Right-hand side of a shallow kitchen drawer that carries 5 kg of tools. 600 a year.

Datum: x = 0 at the side's inner face, positive outward; y = 0 at the back of the drawer front, positive rearward; z = 0 at the lower edge.
- Drawer front: a groove 6 wide (x = 0 to 6) and 6 deep.
- Drawer back: 15 thick, its face at y = 400, reaching 5.8 past x = 0.
- Bottom: 4 thick, underside z = 8, reaching 5.5 past x = 0.
- Slides on a level bed at z = 0, beside a guide at x = 13. The rail above is at z = 95, the cabinet's back at y = 580.
- The bed's front edge is at y = -9.5 when closed and at y = 358 when the drawer is stopped, fully out. It must not droop noticeably there.

Fully out, the load's centre is about 158 mm ahead of the bed's edge, so the side's tail has to hold the drawer level from under the rail above. If the side ended at the drawer's back, only 57 mm would still be in, and the rail would take 50 x 158 / 57 = 139 N. I run it on to 540 mm. That leaves 182 mm in and needs 43 N, shared by two sides.

The height is 93.5 mm, so there is 1.5 mm of play under the rail and the drawer tilts about half a degree. The thickness is 12 mm: grooves 6 deep for bottom and back leave 6 mm of wood outside them, and 1 mm of play to the guide. A tongue 5.8 mm thick and long enters the front.

It is planed maple, sawn and routed. I leave it bare, since varnish would only rub off on the runners.

CAD program (OpenSCAD, mm):

```openscad
// Drawer side.

$fn = 96;

PLAY = 0.2;
BAY_H = 95;
BOX_H = BAY_H - 1.5;
BOX_L = 400;
BOX_T = 12;
BOX_BACK = 15;
TONGUE = 6;
BOTTOM_T = 4;
BOTTOM_Z = 8;
BOX_SIDE = 540;
eps = 0.01;

// Board with its tongue and the slot for the back, seen from above
module part() {
    linear_extrude(height = BOX_H)
        polygon([
            [0, PLAY - TONGUE],
            [TONGUE - PLAY, PLAY - TONGUE],
            [TONGUE - PLAY, 0],
            [BOX_T, 0],
            [BOX_T, BOX_SIDE],
            [0, BOX_SIDE],
            [0, BOX_L + BOX_BACK + PLAY],
            [TONGUE, BOX_L + BOX_BACK + PLAY],
            [TONGUE, BOX_L],
            [0, BOX_L],
        ]);
}

module bottom_groove() {
    translate([-eps, -TONGUE, BOTTOM_Z])
        cube([TONGUE + eps, TONGUE + BOX_SIDE + eps, BOTTOM_T + PLAY]);
}

difference() {
    part();
    bottom_groove();
}
```
